Design the second gear of a model-car servo. It turns freely on a fixed 1.5 mm pin that stands on a bridge over the motor's pinion. Measure heights from the gear's lower face.

- The bridge is 7.2 mm across up to z 2.4, then 4.4 across up to z 3.9, where the gear rests.
- Driver: 11-tooth pinion, module 0.3, 25°, shift +0.25, 9 mm away, z −0.6 to 2.3. Ratio 4.45.
- Driven: 31-tooth wheel, module 0.45, 20°, shift −0.45, teeth thinned 0.08, on that same axis, z 6.9–10.4.
- Between them on that axis turns a pinion 7.4 across, z 2.3–6.9.
- Cover above z 10.9; walls 8 mm from the pin.
- Torque: 0.1 N m at a 6 V stall, 0.11 at 6.6 V.
- Room air of any humidity; silicone grease.
- 100,000 a year, at the lowest cost that holds a 6 V stall.

The bridge stands where a hub would normally be, so the gear becomes a hat. The 49-tooth wheel is the brim, a hollow crown covers the bridge, and the 9-tooth pinion stands on top. The crown is 7.8 mm inside and 9.8 outside: at least 0.3 mm clear of the bridge and nearly 0.4 of the pinion beside it. Only the part above the crown runs on the pin, but that still gives 6.7 mm of bore.

It is moulded in plain PA6. At a 6 V stall the pinion's roots see an estimated 46 MPa against about 48, helped by profile shift and 0.05 mm of extra tooth thickness. At 6.6 V they go slightly over, a weak spot accepted for cost.

Plain nylon grows about 0.7% in room air, so the mould is cut small and the gears are conditioned; the sizes here are those after conditioning. Fillets ease the crown's corners, and three shallow wells in the brim sink the gate stubs.

The part in FreeCAD (millimetres):

```python
"""Second gear."""

import math
import FreeCAD as App
import Part
from FreeCAD import Vector

RUN_PLAY = 0.03
INSIDE_R = 0.4
STAGE_2 = (0.3, 11, 49, (25, 0.25, 1, 0, 0.03))  # root stress at a 6 V stall: 45 MPa in the driving pinion, 44 in this gear's wheel
STAGE_3 = (0.45, 9, 31, (20, 0.45, 1, -0.05, 0.08))  # likewise 46 MPa in this gear's pinion and 94 in the driven wheel, which is glass-filled, bears about 110 and so gives up thickness to the pinion
PIN_D, PIN_CHAMFER = 1.5, 0.15
GEAR_2_FACE = 1.9
GEAR_2_H = 10.6
CROWN_D, CROWN_BORE, CROWN_DEPTH, CROWN_T = 9.8, 7.8, 3.9, 1.2
GEAR_2_NECK_D, GEAR_2_PINION, GEAR_2_COLLAR_D, GEAR_2_COLLAR = 5.6, 3.85, 3.2, 0.25
GATES, WELL_D, WELL_DEPTH = 3, 1.8, 0.35  # a ring of gates on each compound gear, sunk so that their pips touch nothing
GEAR_2_GATE_R = 5.3


def polar(r, angle):
    return Vector(r * math.cos(angle), r * math.sin(angle), 0)


def rings(shape, z):
    """The full circles of a piece at height z."""
    return [e for e in shape.Edges if len(e.Vertexes) == 1 and abs(e.CenterOfMass.z - z) < 0.01]


def teeth(stage, wheel):
    """Involute outline of a stage's wheel or pinion, with round roots and a tooth on +x."""
    module, count = stage[0], stage[2 if wheel else 1]
    pressure_angle, pinion_shift, pinion_addendum, off_pinion, off_wheel = stage[3]
    shift, thinning, addendum = (-pinion_shift, off_wheel, 1) if wheel else (pinion_shift, off_pinion, pinion_addendum)
    alpha, pitch_r, step = math.radians(pressure_angle), module * count / 2, 2 * math.pi / count
    base_r, tip_r, root_r = pitch_r * math.cos(alpha), pitch_r + module * (addendum + shift), pitch_r - module * (1.25 - shift)
    foot_r = max(base_r, root_r + 0.3 * module)

    def flank(r, side, turned=0):
        lean = math.acos(base_r / r)
        half = (math.pi / 2 + 2 * shift * math.tan(alpha) - thinning / module) / count + math.tan(alpha) - alpha - math.tan(lean) + lean
        return polar(r, turned + side * half)

    radii = (foot_r, (foot_r + tip_r) / 2, tip_r)
    outline = []
    for k in range(count):
        turned = k * step
        outline += [
            Part.Arc(*(flank(r, -1, turned) for r in radii)).toShape(),
            Part.LineSegment(flank(tip_r, -1, turned), flank(tip_r, 1, turned)).toShape(),
            Part.Arc(*(flank(r, 1, turned) for r in reversed(radii))).toShape(),
            Part.Arc(flank(foot_r, 1, turned), polar(root_r, turned + step / 2), flank(foot_r, -1, turned + step)).toShape(),
        ]
    return Part.Face(Part.Wire(outline))


def pin_bore(z0, z1):
    """A gear's running bore with a lead-in at each end."""
    r, lead = (PIN_D + RUN_PLAY) / 2, PIN_CHAMFER
    bore = Part.makeCylinder(r, z1 - z0 - 2 * lead, Vector(0, 0, z0 + lead))
    return bore.multiFuse([
        Part.makeCone(r + lead, r, lead, Vector(0, 0, z0)),
        Part.makeCone(r, r + lead, lead, Vector(0, 0, z1 - lead)),
    ])


def gate_wells(r):
    """The dimples in a wheel's underside in which its gates break off."""
    return [
        Part.makeCone(WELL_D / 2, WELL_D / 2 - WELL_DEPTH, WELL_DEPTH, polar(r, k * 2 * math.pi / GATES))
        for k in range(GATES)
    ]


# Hat-shaped: the wheel is the brim, the crown covers the bridge and carries the pinion
wheel = teeth(STAGE_2, wheel=True).extrude(Vector(0, 0, GEAR_2_FACE))
pinion = teeth(STAGE_3, wheel=False).extrude(Vector(0, 0, GEAR_2_H - GEAR_2_COLLAR))
collar = Part.makeCylinder(GEAR_2_COLLAR_D / 2, GEAR_2_H)
crown = Part.makeCone(CROWN_D / 2 + 0.05, CROWN_D / 2 - 0.05, CROWN_DEPTH + CROWN_T)
gear = wheel.multiFuse([pinion, collar, crown]).removeSplitter()
gear = gear.makeFillet(2 * INSIDE_R, rings(gear, CROWN_DEPTH + CROWN_T))
gear = gear.makeFillet(INSIDE_R, rings(gear, GEAR_2_FACE))

neck = Part.makeCone(GEAR_2_NECK_D / 2 + 0.1, GEAR_2_NECK_D / 2, GEAR_2_H - GEAR_2_COLLAR - GEAR_2_PINION)
gear = gear.fuse(neck).removeSplitter()
gear = gear.cut(Part.makeCone(CROWN_BORE / 2 + 0.05, CROWN_BORE / 2 - 0.05, CROWN_DEPTH)).removeSplitter()
neck_foot = min(rings(gear, CROWN_DEPTH + CROWN_T), key=lambda e: e.Curve.Radius)
gear = gear.makeFillet(INSIDE_R, rings(gear, CROWN_DEPTH) + [neck_foot])

gear = gear.cut(pin_bore(CROWN_DEPTH, GEAR_2_H))
for well in gate_wells(GEAR_2_GATE_R):
    gear = gear.cut(well)

result = gear.removeSplitter()
Part.show(result)
```
